- Purpose: fills the middle of a drone's body between two thin plates and steadies a turning nut sleeve.
- Datum: sleeve axis, top of the lower plate. The upper plate lies 12.7 mm higher. Its windows bare the space between the tubes from 13 to 30 mm either side of the axis.
- Two frame tubes, also 12.7 mm high, run alongside, with 14.6 mm between them. Up to 90 mm of length is free.
- The sleeve is 4 mm in diameter, stands upright and turns at 600 rpm. It runs in a plastic bush 5.5 mm outside and 4 mm long overall, with a flange 9.5 mm across and 0.75 mm thick at its lower end.
- The sleeve's wider foot, 7 mm across, turns below the bush and reaches 5.35 mm above the datum.
- Side load is light: fingers sometimes turn the sleeve by hand.
- The drone flies, so every gram counts. Two are needed a year.

Two things set the height of the step under this block: the sleeve's foot, up to 5.35 mm, and the bush's flange above it. A ceiling at 6.5 mm puts the flange's lower face at 5.75 mm, which leaves 0.4 mm over the turning foot.

The block is milled from aluminium 6061-T6, 40 x 14.5 x 12.7 mm. It drops between the tubes with 0.1 mm of total play. It is only as high as they are, so they take the plates' squeeze, and the plates alone don't surely hold the block lengthwise: if it came out 0.05 mm low it could slide, and the bush would no longer steady the sleeve in that direction. So the block is bonded to both tubes. The sleeve centres it before the plates are tightened; then a drop of thick epoxy goes into each of the four corners between the block's ends and the tubes, through the upper plate's windows. The metal there is roughened and degreased first. The block then stays with the tubes, but the sleeve still comes out downward.

- **Underside:** one channel 26 mm long crosses the full width, and another 8 mm wide runs the full length. Four feet of 7 x 3.25 mm remain on the lower plate.
- **Bore:** 5.5 mm H7 right through, with a 0.3 mm lead-in below for pressing in the bush.
- **Weight:** two 7.8 mm pockets from below, 9 mm either side of the axis, leave a 1.2 mm skin on top.

The part in FreeCAD (millimetres):

```python
"""Centre block. Epoxy at its four end corners bonds it to the tubes."""

import FreeCAD as App
import Part
from FreeCAD import Vector

TUBE = 12.7
WALL = 1.2
LEAD_IN = 0.3
FORK_GAP = 14.6
FORK_HALF = FORK_GAP / 2 + TUBE
BLOCK_W, BLOCK_L = FORK_GAP - 0.1, 2 * FORK_HALF
TUNNEL_H, TUNNEL_L, TUNNEL_W = 6.5, 26, 8  # room under the centre block
BUSH_D = 5.5
POCKET_R = 9
POCKET_D = 7.8


def box_on_z(length, width, height):
    return Part.makeBox(length, width, height, Vector(-length / 2, -width / 2, 0))


block = box_on_z(BLOCK_L, BLOCK_W, TUBE)
block = block.cut(box_on_z(TUNNEL_L, BLOCK_W, TUNNEL_H))
block = block.cut(box_on_z(BLOCK_L, TUNNEL_W, TUNNEL_H))
block = block.cut(Part.makeCylinder(BUSH_D / 2, TUBE))  # H7
block = block.removeSplitter()
circles = [e for e in block.Edges if isinstance(e.Curve, Part.Circle)]
block = block.makeChamfer(LEAD_IN, [min(circles, key=lambda e: e.CenterOfMass.z)])
for x in (POCKET_R, -POCKET_R):
    block = block.cut(Part.makeCylinder(POCKET_D / 2, TUBE - WALL, Vector(x, 0, 0)))

result = block
Part.show(result)
```
